This is the wheel-side shell of a mower drive's gear case, 100,000 a year. Datum: joint face z = 0, motor axis x = 0, minus z toward the wheel.

- Gear pins of 3, 4 and 4 mm at x = 13.5, 32.4 and 56, feet at z = -22. Along x, only this shell holds the first two upright. Their thrust washers lie at -13.5.
- Gears sweep radii of 10.3, 14.5 and 18.2 mm there, and 22.7 mm round the axle at x = 85. The motor's pinion and screw heads need a radius of 14.9 mm at x = 0, down to -12.7.
- Axle: 12 x 21 x 5 bearing, outer face at -33, up to 370 N; then a 12 x 18 x 5 lip seal. The wheel's hub starts at -59.
- The cover's dowels, 3.72 x 10 mm, at (47.6, ±24.6); the cover may shrink differently about the third pin.
- 3 mm screws enter at (37.6, ±21.9) and (92.7, ±29.3), and pass at (65.2, ±25), (103.8, ±24.1) and (-24.8, 0). M4 chassis screws pass at (26.4, ±21.6).
- A 1.5 mm cord seals the joint against wet grass.

The pins' seats and the axle's bore must keep their centres in the wet, so the shell is injection moulded in PBT-GF30, which takes up little water. One straight-pull core forms them all.

The floor lies at -13.5 under the washers and is 2 mm thick. Each pin sits 8.5 mm deep in a seat 1% under its size, since along x nothing else keeps the first two upright.

The axle's boss reaches -58, 1 mm short of the hub. At the bearing, 370 N acts 15 mm beyond the tub, about 5.5 MPa in the boss's root; six gussets stiffen it. Twelve crush ribs grip the bearing, because a moulded bore scatters too much for a plain press fit. Beyond the seal, a bore 0.3 mm clear of the axle all round keeps grass off the lip.

The dowels enter slots that point at the third pin, so unlike shrinkage can slide. The cord's groove, 2 mm wide and 1.15 mm deep, runs inside every screw.

CAD program (FreeCAD, mm):

```python
"""Housing."""

import FreeCAD as App
import Part
from FreeCAD import Vector
from math import asin, atan2, cos, degrees, hypot, radians, sin, sqrt, tan

DRAFT = 1
LEAD_IN = 0.4
STAGES = [(0.6, 12, 33), (0.6, 16, 47), (0.8, 15, 44), (1, 14, 44)]
X0, X1, X2, X3, X4 = (sum(m * (p + w) / 2 for m, p, w in STAGES[:k]) for k in range(5))  # 0, 13.5, 32.4, 56, 85
PINS = [(X1, 3, 24), (X2, 4, 26), (X3, 4, 32)]  # place, diameter, length
PIN_FOOT_Z = -22
PIN_WALL = 2
PIN_GRIP = 0.01
NOSE_R, TAIL_R, TAIL_X, RIM_WALL, WALL = 24, 33.5, 84.5, 1.2, 2
LOBE_R, MID_LOBE_R = 26.7, 21.7
BOSS_D, BOSS_LINK, PILOT_D, CLEAR_D = 7.2, 4, 2.5, 3.4
FRONT_SCREWS = [(37.6, 21.9, 3), (92.7, 29.3, 4.7)]  # driven from the motor's side: x, y, seat
BACK_SCREWS = [(65.2, 25), (103.8, 24.1)]  # driven from the wheel's side
END_SCREW = (-24.8, 0)
CORNER_BOSS_D = 9.2
MOUNT_HOLE, MOUNT_D = (26.4, 21.6), 4.5
DOWEL, DOWEL_D = (47.6, 24.6), 3.8
SHRINK_ROOM = 0.5  # the dowels have so much travel in their slots, which point at the third pin
TAIL_BEAD_R, TAIL_BEAD_OUT = 3, 0.5
TAIL_RIB_ANGLE = 29
SEAM_GAP, SEAM_DEPTH = 1.2, 1.5
SKIRT_Z = (-4.5, -7)  # under the motor's axis and at the tail
HOUSING_FLANGE_Z, FLOOR_Z, TUB_WALL, TUB_EDGE = -3, -13.5, 2.3, 3
ROOM_R = (15.7, MID_LOBE_R - WALL, LOBE_R - WALL)
BACK_SEAT_Z, END_SEAT_Z, LINK_Z, MOUNT_BOSS_D = -10, -5, -7, 8.4
CORD_OUT = 1.9
CORD_BEND = 3
GROOVE_W = 2
GROOVE_DEPTH = 1.15
AXLE_BOSS = [(13.4, -15.5), (13, -35), (11, -35), (10.9, -40), (8, -40), (7.6, -58)]  # radius, z
GUSSETS, GUSSET_T, GUSSET_R, GUSSET_END_Z = 6, 2, (19.4, 13.4), -47
AXLE_GAP = 0.3
BEARING_6801 = (12, 21, 5, 14.9)
OUTER_BEARING_Z = -33
SEAT_PLAY = 0.1
SEAT_GRIP = 0.2
CRUSH_RIBS, CRUSH_RIB_D = 12, 1.6  # their crests yield, and so take up the moulding's scatter of 0.1 either way
LIP_SEAL = (12, 18, 5)
AXLE_D = 12


def lean(height, angle=DRAFT):
    return abs(height) * tan(radians(angle))


def polar(r, angle, x=0):
    return x + r * cos(radians(angle)), r * sin(radians(angle))


def both_sides(*points):
    return [(p[0], side * p[1]) for p in points for side in (1, -1)]


def rim_y(x):
    """Half the case's width at x, along its straight flanks and round its tail."""
    slope = asin((TAIL_R - NOSE_R) / TAIL_X)
    return NOSE_R / cos(slope) + x * tan(slope) if x < TAIL_X - TAIL_R * sin(slope) else sqrt(TAIL_R ** 2 - (x - TAIL_X) ** 2)


def rim_z(x):
    """Where the housing's skirt ends at x."""
    return SKIRT_Z[0] + (SKIRT_Z[1] - SKIRT_Z[0]) * x / (TAIL_X + TAIL_R)


def polygon(*points):
    corners = [Vector(*p) for p in points]
    return Part.Face(Part.makePolygon(corners + corners[:1]))


def outline(arcs, z):
    """A closed wire of arcs (x, y, radius, start angle, end angle), with lines between those that lie apart."""
    curves = []
    for x, y, r, start, end in arcs:
        angles = [radians(a) for a in (start, (start + end) / 2, end)]
        curves.append([Vector(x + r * cos(a), y + r * sin(a), z) for a in angles])
    edges = []
    for points, following in zip(curves, curves[1:] + curves[:1]):
        edges.append(Part.Arc(*points).toShape())
        if points[2].distanceToPoint(following[0]) > 1e-6:
            edges.append(Part.LineSegment(points[2], following[0]).toShape())
    return Part.Wire(edges)


def post(places, d, z0, z1, draft=DRAFT):
    """Round bosses or holes, d across at z0 and narrowing toward z1."""
    radii = (d / 2, d / 2 - lean(z1 - z0, draft))[:: 1 if z1 > z0 else -1]
    feet = [Vector(x, y, min(z0, z1)) for x, y in places]
    if draft:
        return [Part.makeCone(*radii, abs(z1 - z0), foot) for foot in feet]
    return [Part.makeCylinder(d / 2, abs(z1 - z0), foot) for foot in feet]


def hole(places, d, z0, z1, draft=0, lead_in=0):
    """Holes from their mouth at z0 to z1."""
    holes = post(places, d, z0, z1, draft)
    if lead_in:
        holes += post(places, d + 2 * lead_in, z0, z0 + 1.5 * lead_in * (1 if z1 > z0 else -1), 45)
    return holes


def drafted(profile, out, z0, z1, draft=DRAFT):
    """A solid from z0 to z1 on a profile that starts so far out, narrowing on the way."""
    return Part.makeLoft([profile(out, z0), profile(out - lean(z1 - z0, draft), z1)], True, True)


def locating_slots(places, width, z0, z1):
    """Slots from their mouth at z0 to z1, with a lead-in. They point at the third pin, so unlike shrinkage only slides each pin along its slot."""
    slots = []
    for x, y in places:
        angle = degrees(atan2(y, x - X3))
        dx, dy = polar(SHRINK_ROOM / 2, angle)

        def slot_outline(r, z):
            return outline([(x + dx, y + dy, r, angle - 90, angle + 90), (x - dx, y - dy, r, angle + 90, angle + 270)], z)

        slots.append(drafted(slot_outline, width / 2, z0, z1, 0))
        slots.append(drafted(slot_outline, width / 2 + LEAD_IN, z0, z0 + 1.5 * LEAD_IN * (1 if z1 > z0 else -1), 45))
    return slots


def revolved(points, x=0):
    """Revolves an outline of (radius, z) about the upright axis at x."""
    return polygon(*[(x + r, 0, z) for r, z in points]).revolve(Vector(x, 0, 0), Vector(0, 0, 1), 360)


def web(side, foot, peak, t, draft=DRAFT):
    """A drafted web along x with a side view of (x, z) points; it stands on z = foot and is t thick at its peak."""
    root = t / 2 + lean(peak - foot, draft)
    section = polygon((0, -root, foot), (0, root, foot), (0, t / 2, peak), (0, -t / 2, peak))
    plate = polygon(*[(x, -root - 1, z) for x, z in side]).extrude(Vector(0, 2 * root + 2, 0))
    return section.extrude(Vector(max(x for x, z in side), 0, 0)).common(plate)


def rib(a, b, foot, top_a, top_b=None, *, t):
    """A drafted rib from a to b that stands on z = foot; t thick at its highest edge."""
    top_b = top_a if top_b is None else top_b
    peak = max(top_a, top_b, key=lambda z: abs(z - foot))
    length = hypot(b[0] - a[0], b[1] - a[1])
    shape = web([(0, foot), (length, foot), (length, top_b), (0, top_a)], foot, peak, t)
    shape.rotate(Vector(0, 0, 0), Vector(0, 0, 1), degrees(atan2(b[1] - a[1], b[0] - a[0])))
    shape.translate(Vector(a[0], a[1], 0))
    return shape


def crush_ribs(bearing, x, shoulder, way):
    """Ribs round a moulded bearing seat, from its shoulder up (way 1) or down (-1), with a lead-in at their ends."""
    _, outside, width, _ = bearing
    places = [polar((outside - SEAT_GRIP + CRUSH_RIB_D) / 2, 360 / CRUSH_RIBS * (k + 0.5), x) for k in range(CRUSH_RIBS)]
    return (post(places, CRUSH_RIB_D, shoulder, shoulder + way * (width - 1), draft=0)
            + post(places, CRUSH_RIB_D, shoulder + way * (width - 1), shoulder + way * (width - LEAD_IN), draft=20))


def case_outline(out=0, z=0):
    angle = 90 + degrees(asin((TAIL_R - NOSE_R) / TAIL_X))
    return outline([(0, 0, NOSE_R + out, angle, 360 - angle), (TAIL_X, 0, TAIL_R + out, -angle, angle)], z)


def room_outline(out=0, z=0):
    """The gear room's outline, or a line that runs so far outside it."""
    bend = CORD_BEND + CORD_OUT
    bends = []  # centre, and its direction from the lobes before and after it
    for x, r, next_x, next_r in ((X2, ROOM_R[0], X3, ROOM_R[1]), (X3, ROOM_R[1], X4, ROOM_R[2])):
        span = next_x - x
        along = (span ** 2 + (r + bend) ** 2 - (next_r + bend) ** 2) / (2 * span)
        y = sqrt((r + bend) ** 2 - along ** 2)
        bends.append((x + along, y, degrees(atan2(y, along)), degrees(atan2(y, along - span))))
    (xa, ya, a0, a1), (xb, yb, b0, b1) = bends
    small, middle, large = (r + out for r in ROOM_R)
    return outline([
        (X4, 0, large, -b1, b1),
        (xb, yb, bend - out, b1 - 180, b0 - 180),
        (X3, 0, middle, b0, a1),
        (xa, ya, bend - out, a1 - 180, a0 - 180),
        (X2, 0, small, a0, 90),
        (0, 0, small, 90, 270),
        (X2, 0, small, -90, -a0),
        (xa, -ya, bend - out, 180 - a0, 180 - a1),
        (X3, 0, middle, -a1, -b0),
        (xb, -yb, bend - out, 180 - b0, 180 - b1),
    ], z)


def fillet_bottom(shape, z, radius):
    return shape.makeFillet(radius, [e for e in shape.Edges if abs(e.CenterOfMass.z - z) < 0.01])


TAIL_BEAD = (TAIL_X + TAIL_R + TAIL_BEAD_OUT - TAIL_BEAD_R, 0)


def rim_ribs():
    """Ribs that tie the lobes to the rim: from inside the lobe's wall to the middle of the rim's."""
    ribs = [((x, r - 0.6), (x, rim_y(x) - RIM_WALL / 2)) for x, r in ((X3, MID_LOBE_R), (X4, LOBE_R))]
    ribs.append((polar(LOBE_R - 0.6, TAIL_RIB_ANGLE, X4), polar(TAIL_R - RIM_WALL / 2, TAIL_RIB_ANGLE, TAIL_X)))
    return [pair for a, b in ribs for pair in zip(both_sides(a), both_sides(b))]


def toward_axle(place, distance):
    """The point that lies so far from a place toward the axle."""
    return polar(hypot(place[0] - X4, place[1]) - distance, degrees(atan2(place[1], place[0] - X4)), X4)


def make_housing():
    bottom = FLOOR_Z - WALL

    # Flange and skirt, which deepens toward the tail; the land inside the seam's gap meets the cover
    housing = drafted(case_outline, 0, -SEAM_GAP, BACK_SEAT_Z)
    housing = housing.multiFuse([
        drafted(case_outline, -SEAM_DEPTH, -SEAM_GAP, 0),
        *post([TAIL_BEAD], 2 * TAIL_BEAD_R, 0, BACK_SEAT_Z),
        *post(both_sides(FRONT_SCREWS[1]), CORNER_BOSS_D, 0, BACK_SEAT_Z),
    ]).removeSplitter()
    housing = housing.cut(drafted(case_outline, -RIM_WALL, BACK_SEAT_Z, HOUSING_FLANGE_Z))
    below = polygon((-50, -50, rim_z(-50)), (150, -50, rim_z(150)), (150, -50, -20), (-50, -50, -20))
    housing = housing.cut(below.extrude(Vector(0, 100, 0)))

    # Tub round the gears, ribbed to the skirt
    tub = fillet_bottom(drafted(room_outline, TUB_WALL, -SEAM_GAP, bottom), bottom, TUB_EDGE)
    housing = housing.fuse(tub).removeSplitter()
    flanks = [pair for x in (X0, X1, X2) for pair in zip(both_sides((x, ROOM_R[0] + 1)), both_sides((x, rim_y(x) - RIM_WALL / 2)))]
    ribs = [rib(a, b, HOUSING_FLANGE_Z, BACK_SEAT_Z, rim_z(b[0]) + 0.2, t=1.2) for a, b in rim_ribs() + flanks]
    housing = housing.multiFuse(ribs).removeSplitter()

    # Screw bosses; those for the chassis' screws end level with the tub, so that heads and washers clear it
    bosses = post(both_sides(*BACK_SCREWS, *FRONT_SCREWS), BOSS_D, 0, BACK_SEAT_Z)
    bosses += post(both_sides(MOUNT_HOLE), MOUNT_BOSS_D, 0, bottom)
    bosses += post([END_SCREW], BOSS_D, 0, END_SEAT_Z)
    housing = housing.multiFuse(bosses).removeSplitter()
    links = []
    for place in both_sides(FRONT_SCREWS[1], BACK_SCREWS[1]):
        links.append(rib(place, toward_axle(place, BOSS_D / 2 + 1), HOUSING_FLANGE_Z, LINK_Z, t=BOSS_LINK))
    for (x, y), end in ((MOUNT_HOLE, bottom), (FRONT_SCREWS[0][:2], LINK_Z)):
        for a, b in zip(both_sides((x, ROOM_R[0] - 1)), both_sides((x, y))):
            links.append(rib(a, b, HOUSING_FLANGE_Z, end, t=BOSS_LINK))
    for a, b in zip(both_sides(MOUNT_HOLE), both_sides((MOUNT_HOLE[0], rim_y(MOUNT_HOLE[0]) - RIM_WALL / 2))):
        links.append(rib(a, b, HOUSING_FLANGE_Z, rim_z(a[0]) + 0.3, t=BOSS_LINK))
    housing = housing.multiFuse(links).removeSplitter()

    # Axle boss with its gussets
    housing = housing.fuse(revolved([(0, bottom), *AXLE_BOSS, (0, AXLE_BOSS[-1][1])], X4)).removeSplitter()
    side = [(0, bottom), (GUSSET_R[0], bottom), (GUSSET_R[1], GUSSET_END_Z), (0, GUSSET_END_Z)]
    gussets = []
    for k in range(GUSSETS):
        gusset = web(side, bottom, GUSSET_END_Z, GUSSET_T, 0.6)
        gusset.rotate(Vector(0, 0, 0), Vector(0, 0, 1), 90 + 360 / GUSSETS * k)
        gusset.translate(Vector(X4, 0, 0))
        gussets.append(gusset)
    housing = housing.multiFuse(gussets).removeSplitter()
    feet = []
    for x, d, _ in PINS:
        feet += post([(x, 0)], d + 2 * PIN_WALL, bottom, PIN_FOOT_Z - WALL)
    feet.append(rib((X1, 0), (X4 - AXLE_BOSS[0][0] + 1, 0), bottom, PIN_FOOT_Z - 1, t=1.4))
    housing = housing.multiFuse(feet).removeSplitter()

    # Gear room and the seal's groove
    room = fillet_bottom(drafted(room_outline, 0, 0, FLOOR_Z), FLOOR_Z, TUB_EDGE - WALL)
    housing = housing.cut(room)
    down = Vector(0, 0, -GROOVE_DEPTH)
    groove = Part.Face(room_outline(CORD_OUT + GROOVE_W / 2)).extrude(down)
    groove = groove.cut(Part.Face(room_outline(CORD_OUT - GROOVE_W / 2)).extrude(down))
    housing = housing.cut(groove)
    for x, d, _ in PINS:
        housing = housing.cut(hole([(x, 0)], d * (1 - PIN_GRIP), FLOOR_Z, PIN_FOOT_Z, lead_in=0.3))

    # Bore of the axle boss: bearing seat, seal seat and grass guard
    seat, seal, guard = (BEARING_6801[1] + SEAT_PLAY) / 2, LIP_SEAL[1] / 2, AXLE_D / 2 + AXLE_GAP
    mouth, floor, end = OUTER_BEARING_Z + BEARING_6801[2], OUTER_BEARING_Z - LIP_SEAL[2] - 0.5, AXLE_BOSS[-1][1]
    housing = housing.cut(revolved([
        (0, FLOOR_Z), (seat + 0.6, FLOOR_Z), (seat + 0.3, mouth + 0.5), (seat, mouth), (seat, OUTER_BEARING_Z),
        (seal + 0.3, OUTER_BEARING_Z), (seal, OUTER_BEARING_Z - 0.5), (seal, floor),
        (guard + lean(end - floor, 0.6), floor), (guard, end), (0, end)], X4))
    housing = housing.multiFuse(crush_ribs(BEARING_6801, X4, OUTER_BEARING_Z, 1)).removeSplitter()

    # Holes
    holes = hole(both_sides(*FRONT_SCREWS), PILOT_D + lean(BACK_SEAT_Z, 0.6), 0, BACK_SEAT_Z, 0.6)
    for places, d, seat_z in ((both_sides(*BACK_SCREWS), CLEAR_D, BACK_SEAT_Z), ([END_SCREW], CLEAR_D, END_SEAT_Z), (both_sides(MOUNT_HOLE), MOUNT_D, bottom)):
        holes += hole(places, d, 0, -SEAM_GAP)
        holes += hole(places, d + 2 * lean(seat_z + SEAM_GAP, 0.6), seat_z, -SEAM_GAP, 0.6)
    holes += locating_slots(both_sides(DOWEL), DOWEL_D, 0, HOUSING_FLANGE_Z)
    return housing.cut(holes).removeSplitter()


result = make_housing()
Part.show(result)
```
